- Covers the screw that holds a toy robot's leg on its crank, yet lets a screwdriver reach it for repair.
- Datum: the centre of the round hip boss on the leg's outer face; the face is z = 0, outward positive.
- Hip boss: flat, 15 mm across.
- Screw well: opens in that face, 7.1 mm across, its axis 2.9 mm above the centre. It only passes through the boss's 1.6 mm wall; behind that the leg is hollow, and open at its top.
- Screw: 2.3 x 6 mm with a 7 mm washer under a 4.2 mm cross-slotted head. The head's top lies 9 mm below the face.
- Two per toy, 200,000 a year, either side.
- Children will pick at its edge; allow 70 N.

The cap stays on for good and only the screwdriver goes through, so it is a white ABS moulding cemented to the boss, with a 4.2 mm hole over the screw.

A ring 7.05 mm across reaches 2 mm into the well. It sits 2.9 mm off the cap's centre and places the hole over the screw, but it is round in a round well, so the cap can still turn about it. A turn of 4° carries the disc past the boss's edge, so a cup-shaped jig over boss and cap must line them up until the cement sets. The ring's 4.8 mm bore leaves the driver's way open.

The screw's 7 mm washer can't pass the hole. There is room for the screw to back out its full 6 mm, so it comes loose behind the cap. Nothing holds it there: with the leg off its crank, the screw can drop down inside the leg or out at the top, and the cap won't let it back in. So take the leg off with the cap facing up, and keep it so. The washer then rests on the leg's link, the bar that turns on the crank pin, as it can't pass the link's 5.25 mm hole. If the screw does fall out at the top, tweezers can put it back in the same way, tilted, while the leg is off; if it's lost down inside, the leg must be opened.

The disc is 14.6 mm across, just inside the boss, and only 0.7 mm high at its rim, which gives fingers little to grip. It rises to 1.8 mm. The cement covers about 127 mm², so 70 N pulled straight means 0.55 MPa. Picked at the edge beside the well, the cap also tips: that edge is 8.2 mm from the middle of the cemented area, whose second moment is 1660 mm⁴, so the cement there bears 0.55 + 70 x 8.2² / 1660 = 3.4 MPa. A sound solvent joint in ABS bears 5 MPa or more, so it should hold, but with little to spare: try the first caps with 70 N at that edge. The gate is on the rim.

CAD program (CadQuery, mm):

```python
"""Hip cap."""

from math import copysign, radians, tan
import cadquery as cq

WASHER_D = 7
HIP_Z = 94.5
HIP_CAP = (0, 91.6)
HIP_CAP_D = 14.6


def post(point, d, start, end, draft):
    """A round post or hole, d across at the start and narrowing by the draft."""
    length = abs(end - start)
    cone = cq.Solid.makeCone(
        d / 2,
        d / 2 - length * tan(radians(draft)),
        length,
        pnt=cq.Vector(point[0], point[1], start),
        dir=cq.Vector(0, 0, copysign(1, end - start)),
    )
    return cq.Workplane(obj=cone)


r, plug = HIP_CAP_D / 2, (0, HIP_Z - HIP_CAP[1])
cap = (
    cq.Workplane("XZ")
    .polyline([(0, 0), (r, 0), (r - 0.05, 0.7), (r - 1.2, 1.5), (0, 1.8)])
    .close()
    .revolve(360, (0, 0, 0), (0, 1, 0))
)
cap = cap.union(post(plug, WASHER_D + 0.05, 0, -2, 1).cut(post(plug, WASHER_D - 2.2, -2, 0, 1)))
cap = cap.cut(post(plug, 4.2, 0, 2, -1))  # a driver reaches the crank screw through it

result = cap
```
